On each side of a floor robot a tall post stands above a drive wheel. This part carries the post's load past the wheel to the base plate; 600 are needed a year.

Datum: the base plate's top, under the post's row of screws; x outward, y forward, z up (mm).
- Above: a frame plate with its underside at z 299. Post screws M6 pass through it at x 0, y ±17 and ±51, with their heads below. A 12 mm cable way lies at x 0, y 0.
- Below: M6 screws come up through the plate at x 1, y ±98. The plate is open between y ±70.
- Inboard: wheel, its screw and its guard reach x -19.
- Outboard: the cover begins at x 15.
- Cables arrive from inboard at z 280.
- Loads: 100 N fore and aft at z 948, or 16 N m about y from the post's foot. The frame plate takes the sideways thrust that comes with it.

Only 34 mm lie between wheel and cover, so the part is a flat pan with its web close to the wheel. I cut it from 3 mm 5052 aluminium by laser and bend it.

Fore and aft, 100 N x 0.95 m gives 95 N m at the plate. The web widens from 128 mm at the top to 240 mm at the foot, and the screws, 196 mm apart, see about 480 N each. The foot is two separate flanges, since the plate is open between them. Clinch nuts take the screws from below.

Sideways, the feet are weakest: less their nut holes they keep 63 mm of width. There 16 N m gives about 170 MPa, against a yield near 190 MPa.

Bent ribs 18 mm deep stiffen the sloping edges. A 90 mm window saves 50 g, and a 14 mm hole at z 280 lets the cables through.

The model, in build123d:

```python
"""Tower. A tapered pan beside the wheel: the post is screwed down on its top flange. Its web's inboard face lies on x = 0, which is x -13 from the brief's datum."""

import math
from build123d import *

CLEAR = {3: 3.4, 4: 4.5, 5: 5.5, 6: 6.6}
HEAVY_SHEET = 3
CLINCH = {4: (5.4, 7.9, 2), 5: (6.4, 8.7, 2), 6: (8.7, 11, 4)}  # shank, body, height
SIDES = (1, -1)
WALL = 3
SKIRT_Z = 18
SHELL_Z = 333
POST_X = 220
POST_T = 40
GROOVE_PITCH = 34
GROOVE_YS = [GROOVE_PITCH * (k - 1.5) for k in range(4)]
PORT_X = POST_X + POST_T / 2
CABLE_HOLE = 12
PLATE_T = 6
PLATE_Z = SKIRT_Z + WALL + PLATE_T
FRAME_T = 4
FRAME_Z = SHELL_Z - WALL - FRAME_T
TOWER_X, TOWER_TOP, TOWER_FOOT, TOWER_FLANGE, TOWER_SCREWS = 227, 128, 240, 25, [(241, 98)]
TOWER_WINDOW, TOWER_FOOT_FROM, TOWER_RIB = 90, 74, 18
WAY_D = 14
TOWER_WAY_Z = FRAME_Z - 19


def folded(points, t):
    """The section of a sheet whose middle runs through the points; each bend has an inner radius of one thickness."""
    path = [Vector(*p) for p in points]
    ways = [(b - a).normalized() for a, b in zip(path, path[1:])]
    flanks = []
    for side in SIDES:
        beside = [Vector(-w.Y, w.X) * (side * t / 2) for w in ways]
        edges, last = [], path[0] + beside[0]
        for corner, u, v, n, m in zip(path[1:], ways, ways[1:], beside, beside[1:]):
            back = 1.5 * t * math.tan(math.radians(u.get_angle(v)) / 2)
            start, end = corner - u * back + n, corner + v * back + m
            edges += [Edge.make_line(last, start), Edge.make_tangent_arc(start, u, end)]
            last = end
        flanks.append([*edges, Edge.make_line(last, path[-1] + beside[-1])])
    ends = [Edge.make_line(flanks[0][k] @ at, flanks[1][k] @ at) for k, at in ((0, 0), (-1, 1))]
    return Face(Wire([*flanks[0], *flanks[1], *ends]))


def fold(plane, points, t, start, end):
    """Adds a bent strip: its section lies in the plane, and it runs from start to end along the plane's normal."""
    extrude(plane.offset(start) * folded(points, t), amount=end - start, dir=plane.z_dir)


def holes(points, d, plane=Plane.XY, depth=None):
    with Locations(plane), Locations(*points):
        Hole(d / 2, depth)


t, height = HEAVY_SHEET, FRAME_Z - PLATE_Z
low, high = Vector(0, TOWER_FOOT / 2, 2 * t), Vector(0, TOWER_TOP / 2, height - 2 * t)
with BuildPart() as tower:
    with BuildSketch(Plane.YZ):
        Polygon(*[(low.Y, low.Z), (high.Y, high.Z), (-high.Y, high.Z), (-low.Y, low.Z)], align=None)
        with Locations((0, height / 2)):
            Circle(TOWER_WINDOW / 2, mode=Mode.SUBTRACT)
        with Locations((0, TOWER_WAY_Z - PLATE_Z)):
            Circle(WAY_D / 2, mode=Mode.SUBTRACT)
    extrude(amount=t)
    fold(Plane.XZ, [(t / 2, height - 4 * t), (t / 2, height - t / 2), (TOWER_FLANGE, height - t / 2)], t, t - high.Y, high.Y - t)
    foot = [(t / 2, 4 * t), (t / 2, t / 2), (TOWER_FLANGE, t / 2)]
    fold(Plane.XZ, foot, t, TOWER_FOOT_FROM, low.Y - 2 * t)
    edge = Plane(low, x_dir=(1, 0, 0), z_dir=high - low)
    fold(edge, [(t / 2, -2 * t), (t / 2, 1.5 * t), (TOWER_RIB, 1.5 * t)], t, TOWER_FLANGE, (high - low).length - TOWER_FLANGE)
    mirror(about=Plane.XZ)
    holes([(PORT_X - TOWER_X, y) for y in GROOVE_YS], CLEAR[6], Plane.XY.offset(height), 2 * t)
    holes([(PORT_X - TOWER_X, 0)], CABLE_HOLE, Plane.XY.offset(height), 2 * t)
    holes([(x - TOWER_X, side * y) for x, y in TOWER_SCREWS for side in SIDES], CLINCH[6][0], depth=t + 1)

result = tower.part
```
